- Two of these stand across the middle lane of a server, one before and one behind a pair of fans, and carry them between them.
- Datum: top of the floor, middle of the lane.
- Fans: 80 x 80 x 38 mm, 0.22 kg each, bore 76 mm, screw holes 71.5 mm apart; axes 41.25 mm up and 41.5 mm to either side.
- Lane walls: 88 mm to either side. Cables up to 5 mm thick must pass between them and this part. The walls' feet, 1 mm thick, lie on the floor and reach in to 77 mm from the middle.
- Cover: underside 85.5 mm up.
- The floor is 1 mm steel sheet and must stay flush underneath.
- Fans and walls go in from above as one unit.
- 4,000 a year

Both faces of the fan pair need the same support, so one piece is used twice, turned round. It is a 1 mm galvanised plate, laser cut, with a foot and a top flange bent away from the fans.

- **Width:** 165 mm leaves 5.5 mm at each end for the 5 mm cables.
- **Height:** the top flange ends 84.5 mm up, 1 mm below the cover.
- **Openings:** 76 mm circles cut flat at 70 mm height. A full circle would come within 1.25 mm of the lower bend; the flat leaves 4.25 mm.
- **Screws:** two for each fan, in the upper corners. Holes in the lower corners would begin 1 mm from the bend.
- **Foot:** 13 mm deep, with two rivet holes 110 mm apart. The rivets are countersunk in the floor, which keeps its underside flush.

The part in CadQuery (millimetres):

```python
"""Fan wall. z = 0 is the floor's underside, 1 mm below the brief's datum; y = 0 is the middle of the fans' depth."""

import cadquery as cq

T = 1  # sheet, and its inside bend radius
BEND = 2 * T
TOP = 85.5
RIVET_HOLE = 3.1
FAN = 80
FAN_T = 38
FAN_PITCH = 71.5
FAN_BORE = 76
FAN_Z = 42.25
FAN_SCREW_HOLE = 5
CENTRE_X = 41.5
UPPER = [(FAN_PITCH / 2, FAN_PITCH / 2), (-FAN_PITCH / 2, FAN_PITCH / 2)]

FAN_WALL_FEET = [(x, FAN_T / 2 + 7) for x in (-55, 55)]

y = FAN_T / 2

web = cq.Workplane("XY", origin=(0, y, T + BEND)).box(
    165, T, TOP - T - 2 * BEND, centered=(True, False, False)
)

# The folded sheet, with a flange at the top and a foot at the bottom
wall = (
    cq.Workplane("YZ")
    .moveTo(y + 9.5, TOP)
    .lineTo(y + BEND, TOP)
    .tangentArcPoint((-BEND, -BEND))
    .lineTo(y, T + BEND)
    .tangentArcPoint((BEND, -BEND))
    .lineTo(y + 13, T)
    .lineTo(y + 13, 2 * T)
    .lineTo(y + BEND, 2 * T)
    .tangentArcPoint((-T, T))
    .lineTo(y + T, TOP - BEND)
    .tangentArcPoint((T, T))
    .lineTo(y + 9.5, TOP - T)
    .close()
    .extrude(69, both=True)
    .union(web)
)

# Fan openings, flat at top and bottom, and the upper fan screws
centres = [(-CENTRE_X, FAN_Z), (CENTRE_X, FAN_Z)]
face = cq.Workplane("XZ", origin=(0, y, 0))
openings = (
    face.pushPoints(centres)
    .circle(FAN_BORE / 2)
    .extrude(-T)
    .intersect(face.pushPoints(centres).rect(FAN, 70).extrude(-T))
)
screws = (
    face.pushPoints([(cx + sx, cz + sz) for cx, cz in centres for sx, sz in UPPER])
    .circle(FAN_SCREW_HOLE / 2)
    .extrude(-T)
)
wall = wall.cut(openings).cut(screws)

# Slots in the top flange
for x, l, w in ((59, 8, 3), (41.5, 4, 2), (24, 8, 3)):
    wall = wall.cut(
        cq.Workplane("XY", origin=(0, 0, TOP))
        .pushPoints([(-x, y + 6), (x, y + 6)])
        .rect(l, w)
        .extrude(-T)
    )

# Rivet holes in the foot
wall = wall.cut(
    cq.Workplane("XY").pushPoints(FAN_WALL_FEET).circle(RIVET_HOLE / 2).extrude(2.2)
)

result = wall
```
